A small bleed valve needs a fixed housing in the face of a filter holder that works at 6.8 bar. With that face as datum, the wall below is 11.8 mm thick to the chamber and tapped M7 × 0.75 from 2 mm down, with a plain 7.1 mm mouth above the thread for the shank's run-out; a PTFE gasket with a 7.1 mm bore sits in a recess 1.2 mm deep and has its floor level with the face and a rim of 10.1 mm bore rising 1.5 mm. The valve stem, when shut, has its 5.4 mm soft tip 1 mm above the face, an M7 × 0.75 thread from 5.3 to 9.5 mm, a 7.5 mm neck from 10.6 mm and a 1.5 mm O-ring in a 5.1 mm groove from 11.4 to 13.4 mm; its finger collar begins at 22.5 mm. A hexagon stands 5.9 mm from the valve's axis. Both soft seals creep and must allow retightening. Steam reaches 121 °C. The shop makes 1,000 a year.

With a hexagon 5.9 mm away, there's no room to swing a spanner on the outside. The housing is therefore a plain 10 mm sleeve, 17 mm high, driven from the chamber side by a broached socket for a 2.5 mm key. It is turned from 304 bar.

The shank is M7 × 0.75 and 11.8 mm long, so it ends level with the chamber's roof. Only the shoulder bears on the gasket, with no metal stop, so it can be tightened again.

Inside, a 2.5 mm bore ends in a flat seat 1 mm above the shoulder. The stem's thread follows, from 3 to 9.6 mm, and then a 7.6 mm seal bore with a 20° lead-in. That bore leaves the O-ring (7.6 − 5.1)/2 = 1.25 mm, a 17% squeeze, and the sleeve 1.2 mm of wall. Its floor lies 1 mm below the stem's neck, so the stem can follow the tip as it sets.

The model, in CadQuery:

```python
"""Vent body."""

from math import cos, radians, tan
import cadquery as cq

EDGE, BREAK = 0.5, 0.2  # chamfers on large and on small edges
SLEEVE_D = 10
SLEEVE_L = 17
SLEEVE_EDGE = 0.4
VENT_D = 7
VENT_CORE = 6.3
VENT_BORE = 2.5
SHANK_L = 11.8
KEY_AF, KEY_L = 2.55, 3.8  # socket for a 2.5 mm hexagon key, open to the chamber; 1.2 N m
VALVE_SEAT_Z, SLEEVE_THREAD_Z, SLEEVE_BORE, SLEEVE_LEAD = 1, 3, 7.6, 0.8
STEM_TIP_L = 3.1
STEM_THREAD_L = 4.2
STEM_RELIEF_W = 1.1
PACKING_T = 1.2
PACKING_SQUEEZE = 0.03
TAKE_UP = 1  # free travel left under the neck, so that the stem bears on its seat alone as the packing sets
STEM_Z = VALVE_SEAT_Z + PACKING_T - PACKING_SQUEEZE  # the stem's end in the sleeve, shut
NECK_Z = STEM_TIP_L + STEM_THREAD_L + STEM_RELIEF_W
SLEEVE_FLOOR_Z = STEM_Z + NECK_Z - TAKE_UP


def lead(length):
    """What a 20 degree lead-in adds to a bore."""
    return round(2 * length * tan(radians(20)), 2)


SLEEVE_SHANK = [(VENT_D - 2 * EDGE, -SHANK_L), (VENT_D, EDGE - SHANK_L), (VENT_D, 0), (SLEEVE_D - BREAK, 0), (SLEEVE_D, BREAK / 2)]
SLEEVE_TOP = [(SLEEVE_D, SLEEVE_L - SLEEVE_EDGE), (SLEEVE_D - 2 * SLEEVE_EDGE, SLEEVE_L)]
SLEEVE_MOUTH = [(SLEEVE_BORE, SLEEVE_FLOOR_Z), (SLEEVE_BORE, SLEEVE_L - SLEEVE_LEAD), (SLEEVE_BORE + lead(SLEEVE_LEAD), SLEEVE_L)]


def turned(outline):
    """Revolves a closed outline of (diameter, z) about z."""
    return (
        cq.Workplane("XZ")
        .polyline([(d / 2, z) for d, z in outline])
        .close()
        .revolve(360, (0, 0, 0), (0, 1, 0))
    )


body = turned([(0, -SHANK_L), *SLEEVE_SHANK, *SLEEVE_TOP, *SLEEVE_MOUTH[::-1], (0, SLEEVE_FLOOR_Z)])
top = (0, 0, SLEEVE_L)
body = body.faces(">Z").workplane(origin=top).hole(VENT_D, SLEEVE_L - SLEEVE_THREAD_Z)
body = body.faces(">Z").workplane(origin=top).hole(VENT_CORE, SLEEVE_L - VALVE_SEAT_Z)  # its floor is the valve's seat
body = body.faces(">Z").workplane(origin=top).hole(VENT_BORE)

socket = (
    cq.Workplane("XY", origin=(0, 0, -SHANK_L))
    .polygon(6, KEY_AF / cos(radians(30)))
    .extrude(KEY_L)
)

result = body.cut(socket)
```
